- Gripping surface of a finger that plucks apples of 75 to 85 mm; three fingers share the work.
- It is bonded to a wedge-shaped nylon finger 68 mm long. The finger's inner face slopes from 11 mm off its centreline at the root to 2 mm at the tip, and its width falls from 16 to 10 mm. The end face is 4 mm deep.
- The three fingers together must hold a 40 N pull on the stem with only 21 N of closing force each. Friction on the skin is 0.6 dry and may fall to 0.35.
- The fruit's holding zone, just behind its widest part, lies about 70 mm from the finger's root.
- Touches food, must not mark the skin.
- 30 a year, plus spares.

Friction alone is not enough: 3 x 21 x 0.35 = 22 N on slippery skin. The pad therefore needs a shape that hooks behind the fruit. A nose 8 mm high stands at its end, 69 to 72 mm from the root, and bears about 20° behind the widest part. The hold becomes 3 x 21 x (sin 20° + 0.35 cos 20°) = 42 N, or 57 N dry.

A ramp 10 mm long leads up to the nose, and the outer corners of the profile have 2 mm radii, so that none of them digs into the skin. The long side edges have a radius of 1 mm on the fruit's side, which runs on round both ends. At the nose, 12.5 mm wide, an 80 mm apple curves only 0.5 mm away from them, which is less than the rubber gives under 21 N, so sharp edges would press into the skin. The rest of the gripping face is 3 mm thick. The pad also wraps over the finger's end, about 5.5 mm thick, where the bond then takes part of the stem's pull. It is 17 mm wide at the root and overlaps the finger's sides all the way, so the fruit never meets nylon.

Natural rubber of 50 Shore A is soft and grips well. It is pressed in a two-part mould that parts on the middle plane, a simple enough tool for small numbers.

The model, in build123d:

```python
"""Finger pad. In 50 Shore A. It lines the finger's inner face and caps its tip."""

import math
from build123d import *

def grid(xs, ys):
    return [(x, y) for x in xs for y in ys]


SEAT_W = 16
SEAT_HEAD = (-4, 18)
FINGER_L = 68
FINGER_TIP = (4, 10)
PAD_T = 3
PAD_L, NOSE, NOSE_RAMP, NOSE_LAND = 72, 8, 10, 3  # the pad caps the finger, and its nose closes behind the fruit's widest part


def span(size):
    """From and to; a single size is centred."""
    return size if isinstance(size, tuple) else (-size / 2, size / 2)


FINGER_ROOT = SEAT_HEAD[1] - SEAT_HEAD[0]
FINGER_SLOPE = math.degrees(math.atan2((FINGER_ROOT - FINGER_TIP[0]) / 2, FINGER_L))


def wedge(root, tip, length):
    Polygon((-root / 2, 0), (root / 2, 0), (tip / 2, length), (-tip / 2, length), align=None)


face = [(0, 0), (-PAD_T, 0), (-PAD_T, PAD_L - NOSE_LAND - NOSE_RAMP), (-PAD_T - NOSE, PAD_L - NOSE_LAND), (-PAD_T - NOSE, PAD_L), (FINGER_TIP[0], PAD_L + PAD_T)]
face = [Vector(-FINGER_ROOT / 2, 0) + Vector(*point).rotate(Axis.Z, -FINGER_SLOPE) for point in face]
with BuildPart() as pad:
    with BuildSketch() as outline:
        Polygon(*grid(span(FINGER_TIP[0]), [FINGER_L]), *reversed(face), align=None)
        fillet([outline.vertices().sort_by_distance(point)[0] for point in face[1:]], 2)
    extrude(amount=SEAT_W, both=True)
    with BuildSketch(Plane.ZY):
        wedge(SEAT_W + 1, FINGER_TIP[1] + 2, PAD_L + 2 * PAD_T)
    extrude(amount=FINGER_ROOT, both=True, mode=Mode.INTERSECT)
    fillet(pad.edges().sort_by(SortBy.LENGTH)[-4:-2], 1)  # the gripping face's long edges; the radius runs on along ramp and nose and round both ends

result = pad.part
```
